Design the metal part that seals a ceramic tube into a steel vacuum plate. Each ion source has four such feedthroughs, so 160 are needed a year.

The plate is 304L, 26 mm thick, with a 20 mm hole. The ceramic is alumina, 16 mm outside. It runs through the hole's centre and ends 38 mm past the plate's vacuum face. Live metal at up to 1,200 V comes out of that end, so leave at least 12 mm of the ceramic bare there. The joint to the ceramic is brazed at about 800 °C; afterwards the part is welded to the plate's vacuum face. The next feedthrough is 55 mm away, centre to centre.

It must stay leak-tight at 1e-7 mbar through bakes at 150 °C. Air pushes on the ceramic with π/4 × 16² × 0.1 = 20 N. Through two of the four runs a coil current of about 28 A at 1.8 MHz.

Steel and alumina shrink differently. From 800 °C a 16 mm steel bore closes about 16 × 10e-6 × 780 = 0.12 mm more than the ceramic in it. A thick sleeve could crack the ceramic or tear the braze, so this one is thin where it matters.

The socket is 5 mm long, with a 16.05 mm bore for the braze and a wall just under 0.5 mm over most of its length. It shrinks onto the ceramic and yields. Below it runs a neck with a 0.5 mm wall, 13 mm long, which bends when the weld or a bake strains the foot and keeps heat from the braze.

The foot is 28 mm across and 2 mm thick, with its weld at the edge. A 19.9 mm spigot centres it in the plate. The whole stands 20 mm high and leaves 18 mm of ceramic bare.

I turn it from 304L, which welds to the plate and is not magnetic; a magnetic sleeve would heat round the coil's current.

CAD program (build123d, mm):

```python
"""Weld sleeve."""

from build123d import *

SPIGOT_L = 3
BRAZE_GAP = 0.05
PORT_D = 20
CERAMIC_D = 16
SOCKET_D = 18
SOCKET_BORE = CERAMIC_D + BRAZE_GAP
SOCKET_L = 5
SLEEVE_D, SLEEVE_T, SLEEVE_H, SLEEVE_LIP = 28, 2, 20, 17  # not magnetic, since the coil's current passes through it
SLEEVE_RELIEF = (17, SPIGOT_L + SLEEVE_H - SOCKET_L)  # a thin neck keeps the strain of weld and bake off the braze


def stepped(z, *steps):
    """The outline of a turned piece from z on: each step is a diameter and the height at which it ends."""
    starts = [z, *(end for _, end in steps)]
    return [(d / 2, level) for (d, end), start in zip(steps, starts) for level in (start, end)]


SLEEVE_OUTSIDE = stepped(-SPIGOT_L, (PORT_D - 0.1, 0), (SLEEVE_D, SLEEVE_T), (SOCKET_D, SLEEVE_H - SOCKET_L + 1), (SLEEVE_LIP, SLEEVE_H))


def closed(outline):
    return Face(Wire.make_polygon([(r, 0, z) for r, z in outline]))


def section(outline):
    """The face between an outline and the axis."""
    return closed([*outline, (0, outline[-1][1]), (0, outline[0][1])])


def holes(places, d, depth=None):
    with Locations(*places):
        Hole(d / 2, depth)


with BuildPart() as part:
    revolve(section(SLEEVE_OUTSIDE))
    Hole(SOCKET_BORE / 2)
    holes([(0, 0, -SPIGOT_L)], *SLEEVE_RELIEF)

result = part.part
```
